- Closes the front of a mixer's diverter chamber and guides its crank spindle.
- Datum: the body's front face, a 25 mm boss.
- Socket: 19 mm bore to 6.2 mm deep, then 18 mm to 14 mm. An M4 set screw enters from below, 4 mm deep, and its tip stops 7.5 mm from the axis.
- Spindle: 9.94 mm stem with O-rings 0.5 and 4.5 mm in front of the face. Its thrust washer bears 10 mm deep.
- Stop pin: 3 mm, one end only, reaching 8 mm from the axis and centred 9.3 mm in front. It must stop pointing exactly left and right, swinging 180° through the bottom.
- Knob: its rear edge is 8 mm in front, with a 20 mm hollow.
- 1,000 kPa static; 4.2 N·m at the stop.
- 2,000 a year.

The stops must lie at fixed angles, which a screwed gland could not promise. This one is a plain plug, keyed by the set screw in a 4.2 mm hole that ends 7.5 mm from the axis.

It is turned from CW617N bar, and the stops and the hole are milled. The plug is stepped: 18.94 mm across at the screw and 17.94 mm at the O-ring, so the ring passes the body's tapped hole without being cut. The 1.5 mm cord sits in a 1.25 mm gap.

Pressure pushes it out with 1 MPa × 254 mm² = 254 N, and the stop torque adds 4,200 / 9.5 = 442 N sideways: together about 58 MPa in the M4 screw.

In front, a 24 mm flange 7.5 mm high covers the joint and leaves 0.5 mm to the knob. A 16 mm collar on it, cut away through the lower half, stops the pin. The flange is chromed, as its edge shows.

The part in CadQuery (millimetres):

```python
"""Gland. The set screw's hole keys it, so that its stops lie at the crank's dead centres.

z = 0 is the body's front face; +Z points out towards the knob, and -Y is down on the mixer.
"""

import cadquery as cq

EDGE = 0.5
RING_LEAD = 0.4
RING_GAP = 1.25
PLUG_D = 19
PLUG_PLAY = 0.06
PLUG_SEAL_D, PLUG_STEP, PLUG_RING, GROOVE_W = 18, 6.2, 7.9, 2.15  # stepped, so that the O-ring clears the tapped hole
LOCK_Z = 4
LOCK_SEAT = 4.2
LOCK_R = 7.5
LUG_D = 16
LUG_H = 3.5
PIN_D = 3
STEM_BORE = 10
GLAND_PLUG = 10
GLAND_D, GLAND_L = 24, 7.5


def plug(length):
    """A stepped shank with an O-ring groove, into the body from its shoulder at z = 0."""
    shoulder = cq.Workplane("XY").circle((PLUG_D - PLUG_PLAY) / 2).extrude(-(PLUG_STEP - EDGE))
    shank = (
        cq.Workplane("XY")
        .circle((PLUG_SEAL_D - PLUG_PLAY) / 2)
        .extrude(-length)
        .faces("<Z")
        .edges()
        .chamfer(RING_LEAD)
    )
    groove = (
        cq.Workplane("XY", origin=(0, 0, -PLUG_RING - GROOVE_W / 2))
        .circle(PLUG_D)
        .circle(PLUG_SEAL_D / 2 - RING_GAP)
        .extrude(GROOVE_W)
    )
    return shank.union(shoulder).cut(groove)


def stop_lugs(floor):
    """A collar on which the stop pin sweeps half a turn, on the -Y side."""
    # from dead centre to dead centre, so the diverter's valve can't turn the knob back by pushing on the crank
    sweep_room = (
        cq.Workplane("XY", origin=(0, 0, floor))
        .center(0, (PIN_D - LUG_D) / 2)
        .rect(2 * LUG_D, LUG_D)
        .extrude(LUG_H)
    )
    return cq.Workplane("XY", origin=(0, 0, floor)).circle(LUG_D / 2).extrude(LUG_H).cut(sweep_room)


stem_bore = (
    cq.Workplane("XY", origin=(0, 0, -GLAND_PLUG))
    .circle(STEM_BORE / 2)
    .extrude(GLAND_PLUG + GLAND_L + LUG_H)
)
lock_seat = (
    cq.Workplane("XZ", origin=(0, -LOCK_R, -LOCK_Z))
    .circle(LOCK_SEAT / 2)
    .extrude(PLUG_D - LOCK_R)
)

gland = (
    cq.Workplane("XY")
    .circle(GLAND_D / 2)
    .extrude(GLAND_L)
    .faces("<Z or >Z")
    .edges()
    .chamfer(EDGE)
    .union(plug(GLAND_PLUG))
    .union(stop_lugs(GLAND_L))
    .cut(stem_bore)
)
gland = gland.faces("<Z").edges(cq.selectors.RadiusNthSelector(0)).chamfer(0.4)
gland = gland.cut(lock_seat)

result = gland
```
